We need the cross wall between the battery bay and the electrical bay of a small driverless tug; 200 a year. Heights are from the floor, y from the centre line.

It stands on the base plate (top at 28, 3 thick) and carries the top frame (underside at 239, 6 thick). The side plates' inner faces are at y ±247. All of these are laser-cut steel, welded to the wall, and can take slots where you want them. Two battery walls, 3 thick, butt against its front at y ±89 to ±92, up to 222 high.

Four push-in grommets, made for a 40 mm hole in 3 mm sheet, pass cables at y ±65, height 78, and y ±182, height 62. An equipment plate of about 2 kg hangs behind on four M4 points, at y ±205, heights 120 and 208. In the worst case the whole deck load of 1,000 N comes down on this wall. Keep it light.

The wall has to join six welded plates, hold four cable grommets and carry 1,000 N, so it is a flat laser-cut plate of S235, 494 × 211 mm. The grommets settle the thickness at 3 mm.

Tabs 12 mm wide at y ±130 plug into the base plate and the top frame, so the wall locates itself for welding. They stop 0.5 mm short of the far faces.

Three round-cornered windows take out about 0.8 kg. Their sides leave a 30 mm strip from y 76 to 106, where each battery wall is welded, and their lower edges stay 16 mm above the grommet holes. Beside the inner grommets, weld the battery walls on their outer side only: the grommets' rims, 48 mm across, reach y ±89 and leave no room for a bead inside. At the weakest height about 173 mm of width remains: 1,000 N / (173 × 3) is about 2 MPa. That is with the load spread. If it all lands over the middle window, the 29 mm strip above bends as a beam of 152 mm: 1,000 × 152 / 4 = 38,000 N mm on 3 × 29² / 6 = 420 mm³ is about 90 MPa, still well under the 235 MPa at which S235 yields.

Four 5.4 mm holes take self-clinching M4 nuts for the equipment plate, since 3 mm is thin for a thread of its own.

CAD program (FreeCAD, mm):

```python
"""Rear bulkhead, drawn flat: x is the brief's y, y is the height from the floor, and z runs back from the front face."""

import FreeCAD as App
import Part
from FreeCAD import Vector

SIDES = (-1, 1)  # left, right
CLINCH_HOLE = {3: 4.2, 4: 5.4, 5: 6.4, 6: 8.7}


def mirrored(*points):
    """The points and their images across y = 0."""
    return [(x, s * y) for x, y in points for s in (SIDES if y else (1,))]


HALF_W = 250
FLOOR = 25
DECK_Z = 250
DECK_T = 5
WALL_T, BASE_T, TOP_T = 3, 3, 6
INNER_W, BASE_Z = HALF_W - WALL_T, FLOOR + BASE_T
TOP_Z = DECK_Z - DECK_T - TOP_T
LANE_Y, LANE_Z, FEED_Y, FEED_LOW = 65, 78, 182, 62  # cable ways through the bulkhead
GROMMET_HOLE = 40
TENON = 12
TENON_SHORT = 0.5
TENON_Y = 130
PLATE_Z = 164
PLATE_HOLES = mirrored((-205, 44), (205, 44))


def holes(points, d):
    """Round holes through the wall."""
    return [Part.makeCylinder(d / 2, WALL_T, Vector(x, y, 0)) for x, y in points]


def window(x0, x1, y0, y1, r):
    """A round-cornered opening through the wall."""
    box = Part.makeBox(abs(x1 - x0), abs(y1 - y0), WALL_T, Vector(min(x0, x1), min(y0, y1), 0))
    return box.makeFillet(r, [e for e in box.Edges if e.BoundBox.ZLength > WALL_T / 2])


def tenons(points, out):
    """Tabs that stand out so far from these points on the edge of the wall."""
    return [Part.makeBox(TENON, 2 * out, WALL_T, Vector(x - TENON / 2, y - out, 0)) for x, y in points]


def bulkhead_blank(low, foot_y, foot_t):
    blank = Part.makeBox(2 * INNER_W, TOP_Z - low, WALL_T, Vector(-INNER_W, low, 0))
    tabs = tenons([(s * foot_y, low) for s in SIDES], foot_t - TENON_SHORT)
    tabs += tenons([(s * TENON_Y, TOP_Z) for s in SIDES], TOP_T - TENON_SHORT)
    return blank.multiFuse(tabs).removeSplitter()


wall = bulkhead_blank(BASE_Z, TENON_Y, BASE_T)
openings = [window(s * 106, s * 188, 98, 210, 15) for s in SIDES]
openings.append(window(-76, 76, 114, 210, 15))
openings += holes([(s * y, z) for y, z in ((LANE_Y, LANE_Z), (FEED_Y, FEED_LOW)) for s in SIDES], GROMMET_HOLE)
openings += holes([(y, PLATE_Z + z) for y, z in PLATE_HOLES], CLINCH_HOLE[4])

result = wall.cut(openings)
Part.show(result)
```
